We need 3,200 a year of a bolt that does two jobs on a press cylinder. It pulls an end block onto the barrel, and it offers a thread to whatever is mounted outside on the same axis.

Measure from the seat under its head. The block has an 11 mm hole through an 8 mm floor below the seat. Above it is a recess 16.5 mm across and 32 deep, open to the block's outer face. The barrel's M10 thread starts 8 mm below the seat and is 30 mm deep.

From outside come M10 screws. Those of the drive housing reach 16.5 mm past the block's face, those of the customer's machine 20 to 21 mm. Nothing may stand above that face.

Four bolts share 34.3 kN in pressing, and up to 45 kN if the piston runs onto its front buffer. The fitter must be able to tighten each one from outside.

Each bolt carries 34.3 / 4 = 8.6 kN in pressing and up to 45 / 4 = 11.3 kN at the buffer, which is 148 and 194 MPa on the 58 mm² of an M10 thread, before tightening is added. That calls for 42CrMo4, bought quenched and tempered and turned from bar.

The shank is 35 mm long, so 27 mm engage in the barrel. The head is 16 mm across and 30 long; it fills the recess and ends 2 mm below the block's face. In a sharp corner between head and shank, a crack could start under repeated press strokes. The corner therefore has a radius of 0.4 mm; the 11 mm hole leaves 0.5 mm all round for it.

Key and thread share the head's end. A 10 mm hexagon, 5 mm deep, is broached into the mouth. Below it M10 runs from 6 to 20 mm deep. The housing's screws thus engage 8.5 mm and the machine's at least 12. A 10.3 mm mouth lets a screw pass the hexagon before it meets the thread.

CAD program (OpenSCAD, mm):

```openscad
// Tie bolt.

$fn = 96;

EDGE = 0.5;
LEAD_IN = 1;  // chamfer where one piece enters another
DRILL_POINT = 118;
PITCH = 1.5;  // coarse thread
TIE_M = 10;
TIE_HEAD_D = 16;
TIE_HEAD_L = 30;
TIE_L = 35;
TIE_AF = 10;
TIE_SOCKET_L = 5;
TIE_MOUTH_D = 10.3;
TIE_MOUTH_L = 6;
TIE_NUT_L = 20;
TIE_DRILL_L = 23;
TIE_FILLET = 0.4;  // between head and shank, against cracks; must stay inside the block's 11 mm hole
eps = 0.01;


module bore(d, z0, z1) {
    translate([0, 0, z0])
        cylinder(d = d, h = z1 - z0 + eps);
}

// A blind tapped hole with the drill's point, down from the origin. m is the thread's size.
module tapped(m, depth, drill_depth) {
    core = m - PITCH;
    point = core / 2 / tan(DRILL_POINT / 2);
    rotate_extrude()
        polygon([
            [0, -drill_depth - point],
            [core / 2, -drill_depth],
            [core / 2, -depth],
            [m / 2, -depth],
            [m / 2, eps],
            [0, eps]
        ]);
}

// Head and shank, with the fillet between them and the chamfers at their ends.
module blank() {
    rotate_extrude()
        polygon(concat(
            [
                [0, -TIE_L],
                [TIE_M / 2 - LEAD_IN, -TIE_L],
                [TIE_M / 2, -TIE_L + LEAD_IN]
            ],
            [for (i = [0:12]) let (a = 180 - i * 90 / 12)
                [TIE_M / 2 + TIE_FILLET + TIE_FILLET * cos(a), -TIE_FILLET + TIE_FILLET * sin(a)]],
            [
                [TIE_HEAD_D / 2 - EDGE, 0],
                [TIE_HEAD_D / 2, EDGE],
                [TIE_HEAD_D / 2, TIE_HEAD_L - EDGE],
                [TIE_HEAD_D / 2 - EDGE, TIE_HEAD_L],
                [0, TIE_HEAD_L]
            ]
        ));
}


difference() {
    blank();
    translate([0, 0, TIE_HEAD_L])
        tapped(TIE_M, TIE_NUT_L, TIE_DRILL_L);
    bore(TIE_MOUTH_D, TIE_HEAD_L - TIE_MOUTH_L, TIE_HEAD_L);
    // hexagon socket
    translate([0, 0, TIE_HEAD_L - TIE_SOCKET_L])
        cylinder(r = TIE_AF / 2 / cos(30), h = TIE_SOCKET_L + eps, $fn = 6);
}
```
